Levelling link for a camera lift: one runs on each side of the main arm and keeps the head from nodding. Datum: the rear pivot; x towards the front pivot, z up.

- Pivots 513 apart, on 8 mm shoulder screws in flanged plastic bushes: 10 outside, 9 long below a 1 mm flange
- The arm's knee joint lies in the same lane, a round end of 8 mm radius. As the lift moves, its centre wanders from (210, -1) to (242, 8) and rises to z 9 on the way
- Lane width: 14.5, from the faces that the flanges run on to a fixed rail
- The lid lies 8 below the rear pivot. Just ahead of that pivot, a shoulder of the carriage that slides on the lid crosses the lane; with the lift folded, its top runs from (31.2, -0.1) to (57, -3)

The head's overhang and a knock together push each link with up to 180 N from end to end. The links are in full view and get scraped in wet sewers. We need 160 a year.

A straight link would run into the knee, so this one arches over it. Two arcs meet at a crest 41 above the pivot line, 280 from the rear pivot. The lower edge then passes about 15 mm over the knee at the closest point, which leaves room for grit. At the rear the gaps are small: 0.5 mm from the round end to the lid, and 1.1 mm from the lower edge to the carriage's shoulder with the lift folded.

The arch turns the push into bending: 180 N x 41 mm = 7.4 N m. A section 15 high and 9 thick has a modulus of 337 mm³, so the stress is 22 MPa. The thickness comes from the bushes, whose sleeves are 9 long.

The outline is flat, so a laser cuts it from 304 plate without tooling. The faces are then ground and polished. Scrapes can't open a coating, because there is none.

Each end has a 10 mm hole with a 0.3 lead-in on both faces. The same link serves both sides, and the bush is pressed in from one face on the left and from the other on the right. With a lead-in on one face only, the sharp edge of the other would shave the plastic sleeve.

CAD program (FreeCAD, mm):

```python
"""Bow. The levelling link: two arcs that meet at the crest, so that it clears the knee.
Drawn lying flat from the rear pivot: y points up, and z runs through the thickness."""

import math
import FreeCAD as App
import Part
from FreeCAD import Vector

ARM_L = 513
BOW_RISE = 41
BOW_CREST = 280
LINK_T = 9
BOW_R = 7.5
HOLE_D = 10
LEAD = 0.3


def polar(r, angle):
    return Vector(r * math.cos(math.radians(angle)), r * math.sin(math.radians(angle)), 0)


def arc(a, b, c):
    return Part.Arc(a, b, c).toShape()


crest_top = Vector(BOW_CREST, BOW_RISE + BOW_R, 0)
crest_bottom = Vector(BOW_CREST, BOW_RISE - BOW_R, 0)

outer = []
for end, run in ((0, BOW_CREST), (ARM_L, BOW_CREST - ARM_L)):
    radius = (run**2 + BOW_RISE**2) / (2 * BOW_RISE)
    sweep = math.degrees(math.asin(run / radius))
    centre = Vector(BOW_CREST, BOW_RISE - radius, 0)
    top_mid = centre + polar(radius + BOW_R, 90 + sweep / 2)
    top_end = centre + polar(radius + BOW_R, 90 + sweep)
    tip = Vector(end, 0, 0) + polar(math.copysign(BOW_R, run), 180 + sweep)
    bottom_end = centre + polar(radius - BOW_R, 90 + sweep)
    bottom_mid = centre + polar(radius - BOW_R, 90 + sweep / 2)
    outer.append([
        arc(crest_top, top_mid, top_end),
        arc(top_end, tip, bottom_end),
        arc(bottom_end, bottom_mid, crest_bottom),
    ])

outline = Part.Wire(outer[0] + outer[1][::-1])
bow = Part.Face(outline).extrude(Vector(0, 0, LINK_T))

for x in (0, ARM_L):
    bow = bow.cut(Part.makeCylinder(HOLE_D / 2, LINK_T + 2, Vector(x, 0, -1)))

# The same lead-in above and below, as the bush goes in from either face
mouths = [e for e in bow.Edges if isinstance(e.Curve, Part.Circle) and abs(e.Curve.Radius - HOLE_D / 2) < 1e-6]
bow = bow.makeChamfer(LEAD, mouths)

result = bow
Part.show(result)
```
